Sliding carrier for one microplate in a heated shaker; 900 a year. In mm: x from the carrier's middle, y back from the drawer front, z from the deck.
- Guides: grooves z 1.5 to 8.5, inner faces 104 apart, roots 112.8.
- Plate: 127.76 x 85.48, short side first, lifted by its long sides. Spills must stay in.
- Two sprung pins, radius 1.2, from the right at y 18/191, z 5, 7.5 N each. They must pull the carrier shut and hold it against 7 N; the front one also holds it 172 out.
- Drawer front, M3: x ±48.5, z 4.3.
- Plate spring, M3: (-14.8, 142), (-22.7, 143.1); its blade hangs 6.5 below its seat at the plate's rear end.
- Catch, M3: x ±5, y 216.5.
- Magnet, 4 x 4, at the tail's middle.
- Rear wall: y 225.
- Light; wiped with ethanol.

Sliding edges, a spill-tight nest and exact notches in one light piece suggest milling from 6061 plate. Hard anodising gives the edges and notches a wearing surface. The finished tray is 112 x 224 x 8 mm.

The underside is cut back 1.2 mm along both edges. That leaves tongues 6.8 mm thick for the 7 mm grooves, while the middle hangs 0.3 mm above the deck.

The nest is 128.4 x 86.2 mm and 5 mm deep, with a 0.8 mm lead-in, relieved corners and recesses for fingers at the long sides. The slot for the spring's blade is blind, with a 1.2 mm floor, so a spill stays in.

The notches lie at y 17 and 190, 1 mm ahead of the pins. The pins therefore bear on the rear flanks, at 30 degrees, and pull the tray shut. With the tray 172 mm out, the front pin rests in the rear notch.

A 90 x 52 mm window behind the nest saves about 100 g. The tail is tapered and bevelled to find the grooves.

The model, in CadQuery:

```python
"""Tray. Here z = 0 is its underside, 0.3 mm above the deck."""

import math
import cadquery as cq

TRAVEL = 172
RACK_W = 124
RACK_WALL = 3.5
CELL_X = RACK_W / 2 - RACK_WALL
GUIDE_W = 6.5
GROOVE_Z = 5
GROOVE_H = 7
GUIDE_X = CELL_X - GUIDE_W
TRAY_DEPTH = 8
MAGNET_HOLE = (4.1, 4)
TRAY_W, TRAY_L, TRAY_T, TRAY_LIFT, TRAY_SCREW_X = 112, 224, 8, 0.3, 48.5
TAIL_IN, TAIL_L, TAIL_BEVEL, RAMP = 2.5, 6, 1.5, 30  # lead-ins at the tail; the angle of its bevels and of the notches' flanks
TONGUE_Z, BELLY_X = GROOVE_Z - GROOVE_H / 2 - TRAY_LIFT, GUIDE_X - 1
TRAY_WINDOW_AT, TRAY_WINDOW = (0, 180), (90, 52, 6)  # it saves moving mass
NOTCH_DEEP, NOTCH_R, NOTCH_LEAD, MARK_DEEP = 1.4, 2, 1, 1.2  # the pins ride on the notches' rear flanks, and draw the drawer shut
NOTCHES = [17, 17 + TRAVEL + NOTCH_LEAD]  # the second also holds the open drawer, on the front pin alone
CATCH_HOLES = [(x, TRAY_L - 7.5) for x in (-5, 5)]
PLATE_L = 127.76
NEST_W, NEST_L, NEST_Y, NEST_FLOOR, NEST_RELIEF, LEAD_IN = 86.2, 128.4, 5, 3, 5, 0.8  # nest for an ANSI/SLAS plate
LEAF_TIP = 4
LEAF_FREE = 12
LEAF_FOOT = 16
LEAF_BITE = 1
LEAF_ROOM = 4
LEAF_FLOOR = 1.2
LEAF_LEAN = 8
LEAF_HOLES = [(-LEAF_FREE - x, 7.5) for x in (4, 12)]
LEAF = (
    cq.Location((LEAF_TIP, NEST_Y + PLATE_L - LEAF_BITE, TRAY_T))
    * cq.Location((0, 0, 0), (0, 0, 1), -LEAF_LEAN)
    * cq.Location((-LEAF_TIP, 0, 0))
)
THREADS = {3: 0.5, 4: 0.7, 5: 0.8}


def turned(*points):
    """A solid of revolution about z, from (radius, z) points."""
    return cq.Workplane("XZ").polyline(points).close().revolve(360, (0, 0, 0), (0, 1, 0))


def drilled(d, depth):
    return turned((0, 0), (0, -depth - 0.3 * d), (d / 2, -depth), (d / 2, 0))


def tapped(d, depth):
    """A blind thread, drilled two pitches deeper."""
    thread = turned((0, 0), (0, -depth), (d / 2, -depth), (d / 2, 0))
    return drilled(d - THREADS[d], depth + 2 * THREADS[d]).union(thread)


def rounded_block(width, length, r, height):
    """A block on z = 0 with rounded upright edges."""
    return cq.Workplane("XY").box(width, length, height, centered=(True, True, False)).edges("|Z").fillet(r)


def tray_blank(notches=NOTCHES):
    """Its right edge has the notches, and its rear corners are ramps."""
    x, half = TRAY_W / 2, NOTCH_DEEP / math.tan(math.radians(RAMP))
    vees = [p for y in notches for p in ((x, y - half), (x - NOTCH_DEEP, y), (x, y + half))]
    tail = [(x, TRAY_L - TAIL_L), (x - TAIL_IN, TRAY_L), (TAIL_IN - x, TRAY_L), (-x, TRAY_L - TAIL_L)]
    return (
        cq.Workplane("XY")
        .polyline([(-x, 0), (x, 0), *vees, *tail])
        .close()
        .extrude(TRAY_T)
        .edges("|Z")
        .filter(lambda e: abs(e.Center().x - x + NOTCH_DEEP) < 0.01)
        .fillet(NOTCH_R)
    )


def leaf_slot():
    length, width = LEAF_TIP + LEAF_FREE + LEAF_FOOT + 7, 11
    slot = rounded_block(length, width, 3, TRAY_T).translate(
        ((LEAF_TIP - LEAF_FREE - LEAF_FOOT) / 2, LEAF_ROOM - width / 2, LEAF_FLOOR - TRAY_T)
    )
    return slot.val().moved(LEAF)


NEST_AT, FINGER_ROOM, A1_MARK = (0, NEST_Y + NEST_L / 2), (100, 44, 6), (-47, NEST_Y + 14.38)
STRIP_SCREWS = [(LEAF * cq.Location((x, y, 0))).toTuple()[0][:2] for x, y in LEAF_HOLES] + CATCH_HOLES

tray = tray_blank().cut(rounded_block(*TRAY_WINDOW, TRAY_T).translate((*TRAY_WINDOW_AT, 0)))

# the tail is bevelled above and below
for z, up in ((0, TAIL_BEVEL), (TRAY_T, -TAIL_BEVEL)):
    bevel = (
        cq.Workplane("YZ")
        .polyline([(TRAY_L - TAIL_BEVEL / math.tan(math.radians(RAMP)), z), (TRAY_L, z), (TRAY_L, z + up)])
        .close()
        .extrude(TRAY_W, both=True)
    )
    tray = tray.cut(bevel)

# the tongues ride in the guides
tray = tray.cut(
    cq.Workplane("XY")
    .pushPoints([(-BELLY_X - 5, 0), (BELLY_X + 5, 0)])
    .rect(10, 2 * TRAY_L)
    .extrude(TONGUE_Z)
)

tray = tray.cut(leaf_slot())  # blind, so that the nest holds a spill

nest = (
    cq.Workplane("XY", origin=(*NEST_AT, NEST_FLOOR))
    .rect(NEST_W, NEST_L)
    .extrude(TRAY_T)
    .rarray(NEST_W, NEST_L, 2, 2)
    .circle(NEST_RELIEF / 2)
    .extrude(TRAY_T)
    .union(rounded_block(*FINGER_ROOM, TRAY_T).translate((*NEST_AT, NEST_FLOOR)))
)
lead_in = (
    cq.Workplane("XY", origin=(*NEST_AT, TRAY_T - LEAD_IN))
    .rect(NEST_W, NEST_L)
    .workplane(offset=LEAD_IN)
    .rect(NEST_W + 2 * LEAD_IN, NEST_L + 2 * LEAD_IN)
    .loft(ruled=True)
)
tray = tray.cut(nest).cut(lead_in)

tray = tray.cut(cq.Workplane("XY").pushPoints(STRIP_SCREWS).circle(1.5).extrude(TRAY_T))

for x in (-TRAY_SCREW_X, TRAY_SCREW_X):
    tray = tray.cut(tapped(3, TRAY_DEPTH).rotate((0, 0, 0), (1, 0, 0), 90).translate((x, 0, TRAY_T / 2)))

# for the magnet, south pole to the rear
tray = tray.cut(drilled(*MAGNET_HOLE).rotate((0, 0, 0), (1, 0, 0), -90).translate((0, TRAY_L, TRAY_T / 2)))

tray = tray.cut(turned((0, 0), (0, -MARK_DEEP), (MARK_DEEP, 0)).translate((*A1_MARK, TRAY_T)))

result = tray
```
